- Endless belt on which one side of a 0.5 kg robot drives. Pupils handle it, and it must not come apart.
- Wheel centres, from the driving wheel, back and down: idler (126, 0); road wheels (38.5, 18.65), (67.5, 18.65) and (96.5, 18.65) mm.
- Treads: driving wheel and idler 30.1 mm, road wheels 21 mm. Each has a central ridge 3.6 mm wide and at least 1.55 mm high.
- The driving wheel has 16 teeth, 2.5 mm long and 2.4 mm wide, reaching 17 mm radius.
- Room from the centre plane: 10 mm inboard. Above: 20 mm over the driving axis.
- Pull: 1.7 N running, 5.8 N when held. The slack run must stay tight while running; the driving wheel can move 1.2 mm forward.
- Smooth indoor floors and a 20° ramp.
- 2,000 a year.

A belt that can't come apart has no joint, so I press it in natural rubber as one endless piece. At 85 Shore A it is stiff enough to carry tooth loads and still stretches over the wheels.

The path round the wheels is 356 mm. Divided into 58 links it gives 6.14 mm, which matches the sixteen teeth. The loop is moulded 3.5 mm short. I expect about 1.9 N of tension from that, against 0.85 N, half the running pull, which keeps the slack run tight. It loosens when the track is held. This has to be tested.

Windows of 3 × 3.8 mm take the teeth. Two rows of lugs, 1.4 mm high and 4.4 mm apart, straddle the ridges. Edge notches between the links make the band bend there. At that section 7 mm of width remains, 1.2 mm thick: (5.8 + 1.9) / 8.4 = 0.9 MPa when the track is held.

Treads 1.2 mm high give grip. At 16 mm wide, the track leaves 2 mm inboard.

CAD program (build123d, mm):

```python
"""Track. The origin is the driving wheel's centre, on the track's centre plane: X runs back, Y up and Z across."""

import math
from build123d import *

SIDES = (1, -1)  # the +Z side first
AXIS_Z = 31  # height of the driving wheel's and the idler's axes above the floor
SPROCKET_Y, IDLER_Y = 22, 148
ROAD_YS = [60.5 + 29 * k for k in range(3)]
TRACK_W = 16
TRACK_LINKS = 58
BAND_T, GROUSER_H, GROUSER_W, GROUSER_L, GROUSER_STEP = 1.2, 1.2, 2.4, 11, 0.5
TRACK_GRIP = 0.55  # the loop is moulded this far inside the treads, 3.5 mm short; at 85 Shore A that is 1.9 N of tension
CLEAT, CLEAT_H, CLEAT_OUT = (2.2, 2.8), 0.4, 3.7
WINDOW_L, WINDOW_W = 3, 3.8
GUIDE_L, GUIDE_W, GUIDE_H, GUIDE_GAP = 3.6, 1.4, 1.4, 4.4
NOTCH_L, NOTCH_W = 1, 2.6
BIG_TREAD_D = 30.1
ROAD_TREAD_D = 21
ROAD_Z = GROUSER_H + BAND_T - TRACK_GRIP + ROAD_TREAD_D / 2
TRACK_WHEELS = [(Vector(y - SPROCKET_Y, z - AXIS_Z), (d + BAND_T) / 2) for y, z, d in (
    (SPROCKET_Y, AXIS_Z, BIG_TREAD_D), (IDLER_Y, AXIS_Z, BIG_TREAD_D), (ROAD_YS[-1], ROAD_Z, ROAD_TREAD_D), (ROAD_YS[0], ROAD_Z, ROAD_TREAD_D))]


def track_line(offset=0):
    """Straights and arcs of the track, at a distance outside its pitch line."""
    pairs = list(zip(TRACK_WHEELS, TRACK_WHEELS[1:] + TRACK_WHEELS[:1]))
    normals = [(b - a).normalized().rotate(Axis.Z, math.degrees(math.acos((ra - rb) / (b - a).length))) for (a, ra), (b, rb) in pairs]
    edges = []
    for ((a, ra), (b, rb)), n, following in zip(pairs, normals, normals[1:] + normals[:1]):
        start, end = a + n * (ra + offset), b + n * (rb + offset)
        edges += [Edge.make_line(start, end), Edge.make_tangent_arc(end, end - start, b + following * (rb + offset))]
    return edges


def track_places(phase):
    """One place for each link: X along the track, Y out of it."""
    edges = track_line()
    pitch, places = sum(e.length for e in edges) / TRACK_LINKS, []
    for k in range(TRACK_LINKS):
        s = (k + phase) * pitch
        for edge in edges:
            if s <= edge.length:
                break
            s -= edge.length
        places.append(Plane(edge @ (s / edge.length), x_dir=edge % (s / edge.length), z_dir=(0, 0, 1)).location * Pos(Y=-TRACK_GRIP))
    return places


joints, links = track_places(0), track_places(0.5)
with BuildPart() as track:
    with BuildSketch():
        add(Face(Wire(track_line(BAND_T / 2 - TRACK_GRIP))))
        add(Face(Wire(track_line(-BAND_T / 2 - TRACK_GRIP))), mode=Mode.SUBTRACT)
        with Locations(*links):
            Trapezoid(GROUSER_W, BAND_T / 2 + GROUSER_H, 80, align=(Align.CENTER, Align.MIN))
    extrude(amount=TRACK_W / 2, dir=(0, 0, 1), both=True)
    # each grouser steps down at its ends, and a low cleat stands on each side of a window
    with Locations(*[place * Pos(0, BAND_T / 2 + GROUSER_H, s * TRACK_W / 2) for place in links for s in SIDES]):
        Box(GROUSER_W, 2 * GROUSER_STEP, TRACK_W - GROUSER_L, mode=Mode.SUBTRACT)
    with BuildSketch(*[Plane.XY.offset(s * CLEAT_OUT - CLEAT[1] / 2) for s in SIDES]):
        with Locations(*joints):
            Trapezoid(CLEAT[0], BAND_T / 2 + CLEAT_H, 70, align=(Align.CENTER, Align.MIN))
    extrude(amount=CLEAT[1], dir=(0, 0, 1))
    # two rows of guide lugs straddle the wheels' ridges
    with BuildSketch(Plane.XY.offset(GUIDE_GAP / 2), Plane.XY.offset(-GUIDE_GAP / 2 - GUIDE_W)):
        with Locations(*links):
            Trapezoid(GUIDE_L, BAND_T / 2 + GUIDE_H, 78, rotation=180, align=(Align.CENTER, Align.MIN))
    extrude(amount=GUIDE_W, dir=(0, 0, 1))
    # windows for the sprocket's teeth, and notches between the links
    with Locations(*joints):
        Box(WINDOW_L, 2 * BAND_T, WINDOW_W, mode=Mode.SUBTRACT)
    with Locations(*[place * Pos(Z=s * TRACK_W / 2) for place in joints for s in SIDES]):
        Box(NOTCH_L, 2 * BAND_T, 2 * NOTCH_W, mode=Mode.SUBTRACT)

result = track.part
```
